Behind the wearer's calf, a power assist suit needs a firm rest that also ties its two shank members together.

The members are flat plates facing each other 140 mm apart, one outside the leg and one inside. Each has two M4 threads at the same height, 9 mm in front of and 9 mm behind the shank's centre line. A webbing strap, 25 mm wide and 1.5 mm thick, runs round the leg outside your part and is trapped under it at both plates.

The calf is about 122 mm wide and 126 mm deep, centred between the plates. When the knee drive straightens a fully bent leg, its 95 N m, on a mean lever of 102 mm, could press the calf forward with 930 N. Six a year, worn over clothing.

A U-shaped band does both jobs. I cut it by laser from 2 mm 5052-H32 sheet, 25 mm wide to match the strap, and roll it; this alloy forms without cracking, and six a year do not pay for a press tool.

Outside it measures 137 mm, which leaves 1.5 mm of webbing at each plate. Inside it is 133 mm wide, so the calf has about 5 mm a side for clothing. The corners have a 44 mm inside radius, to spread the pressure. The arms run 15 mm ahead of the centre line, enough to take both 4.5 mm holes on each side.

As a sling, each arm pulls 465 N on 20.5 × 2 mm beside a hole, only about 11 MPa. The 45 mm flat at the back is the doubtful place: if the calf pressed only there, the thin band would bend past its yield and lean on the strap. I would pull-test the first one.

CAD program (build123d, mm):

```python
"""Calf cradle.

x = 0 is the inner face of the outside plate (the link), x = -140 that of the inside one.
y runs to the rear from the shank's centre line, z along the shank from the screws' height.
"""

import math
from build123d import *

CLEAR = {3: 3.4, 4: 4.5, 5: 5.5, 6: 6.6, 8: 9, 10: 11}  # ISO 273 medium
CUFF_SCREW = 9
STIRRUP = 140
WEB_T = 1.5
STRAP_W = 25
CRADLE_T = 2
WRIST_T = 4
CUFFS = {"calf": (STIRRUP, 66, 68, 46), "thigh": (178, 90, 88, 62), "biceps": (124, 63, 58, 38), "forearm": (116, 52, 56, 34),
         "wrist": (120, 52, 61, 36)}  # wide, front, rear, radius


def polar(r, angle, centre=(0, 0)):
    return (centre[0] + r * math.cos(math.radians(angle)), centre[1] + r * math.sin(math.radians(angle)))


def heading(a, b):
    return math.degrees(math.atan2(b[1] - a[1], b[0] - a[0]))


def bore(d, at, along, depth):
    """Part: a hole from a point on a face."""
    add(Solid.make_cylinder(d / 2, depth, Plane(at, z_dir=along)), mode=Mode.SUBTRACT)


def corners(path, t):
    """The bends of a strip whose middle runs through (x, y, inner radius): centre, middle radius, heading before, angle."""
    found = []
    for a, p, b in zip(path, path[1:], path[2:]):
        before, r = heading(a, p), p[2] + t / 2
        angle = (heading(p, b) - before + 180) % 360 - 180
        start = polar(-r * math.tan(math.radians(abs(angle) / 2)), before, p)
        found.append((polar(r, before + math.copysign(90, angle), start), r, before, angle))
    return found


def strip(path, t, bends=None):
    """Sketch: the section of a bent strip."""
    bends = bends or corners(path, t)
    edges, ends = [], []
    for side in (t / 2, -t / 2):
        first = here = polar(side, bends[0][2] + 90, path[0])
        for centre, r, before, angle in bends:
            arc = [polar(math.copysign(r, angle) - side, before - 90 + angle * f, centre) for f in (0, 0.5, 1)]
            edges += [Edge.make_line(here, arc[0]), Edge.make_three_point_arc(*arc)]
            here = arc[2]
        last = polar(side, before + angle + 90, path[-1])
        edges += [Edge.make_line(here, last)] if math.dist(here, last) > 1e-6 else []
        ends.append((first, last))
    face = Face(Wire(edges + [Edge.make_line(a, b) for a, b in zip(*ends)]))
    add(face if face.normal_at().Z > 0 else -face)


def wire_path(path, d):
    """The centre line of a bent rod or tube, in the XY plane."""
    edges, here = [], path[0]
    for centre, r, before, angle in corners(path, d):
        arc = [polar(math.copysign(r, angle), before - 90 + angle * f, centre) for f in (0, 0.5, 1)]
        edges += [Edge.make_line(here, arc[0]), Edge.make_three_point_arc(*arc)]
        here = arc[2]
    return Wire(edges + [Edge.make_line(here, path[-1])])


def cradle_path(kind, whole, t=CRADLE_T):
    """Inside its strap, from the link round the back of the limb."""
    wide, _, rear, r = CUFFS[kind]
    side, back = -WEB_T - t / 2, rear - (WEB_T + t) / 2
    far = [(-wide - side, back, r - t), (-wide - side, whole)] if whole is not None else [(-wide / 2 - 20, back)]
    return [(side, -15), (side, back, r - t), *far]


CRADLES = {"calf": cradle_path("calf", -15), "thigh": cradle_path("thigh", None), "biceps": cradle_path("biceps", None), "forearm": cradle_path("wrist", 8, WRIST_T)}


def cuff_screws(*sides):
    return [((x, y, 0), (1, 0, 0)) for x in sides for y in (-CUFF_SCREW, CUFF_SCREW)]


path = CRADLES["calf"]
t = CRADLE_T
width = STRAP_W
screws = cuff_screws(0, -STIRRUP)
slant = (0, 0)

with BuildPart() as piece:
    if any(slant):
        slab = Box(900, 900, width, rotation=(*slant, 0), mode=Mode.PRIVATE)
        walls = [Face.extrude(edge.moved(Pos(0, 0, -200)), (0, 0, 400)) for edge in wire_path(path, t).edges()]
        thicken([(wall & slab).faces()[0] for wall in walls], amount=t / 2, both=True)
    else:
        with BuildSketch():
            strip(path, t)
        extrude(amount=width / 2, both=True)
    for at, along in screws:
        bore(CLEAR[4], Vector(at) - Vector(along) * 5, along, 10)

result = piece.part
```
